The motor's housing gets hot enough to hurt a hand, so its side needs a yellow warning triangle. Please design the blank; the printed symbol is a separate job.

It goes on a flat, moulded resin wall, about 38 mm wide and 39 mm long, which may reach 90 °C and collect oil mist. The triangle should be at least 10 mm high to be seen at arm's length. It must stay down at its corners for the motor's life and must not stand out more than 0.2 mm, because the wall lies just inside the motor's permitted outline. We fit one to each of 60,000 motors a year, by hand.

A flat wall and a 0.2 mm height limit call for a film, not a plate or a moulded mark. Yellow self-adhesive PET, 0.1 mm thick, uses half that height and needs no paint. An engraved die cuts it from the roll in one stroke; bent steel rule, about 0.7 mm thick, is too coarse for the small corner radius.

The shape is an equilateral triangle with a nominal side of 14.4 mm. After rounding it is 12.2 mm high, above the 10 mm asked, and it leaves wide margins on the wall, so hand placing needn't be exact.

The corners have a radius of 0.3 mm. A sharp point is where a film starts to lift, and a larger radius would blunt the warning shape. The adhesive's hold at 90 °C under oil mist is still to be tested.

CAD program (OpenSCAD, mm):

```openscad
// Label. The hot-surface sticker: plain yellow film, without its print.

$fn = 96;

LABEL_SIDE = 14.4;
LABEL_T = 0.1;
LABEL_R = 0.3;

linear_extrude(LABEL_T)
    offset(r = LABEL_R)
        offset(delta = -LABEL_R)
            rotate(90)
                circle(r = LABEL_SIDE / sqrt(3), $fn = 3);
```
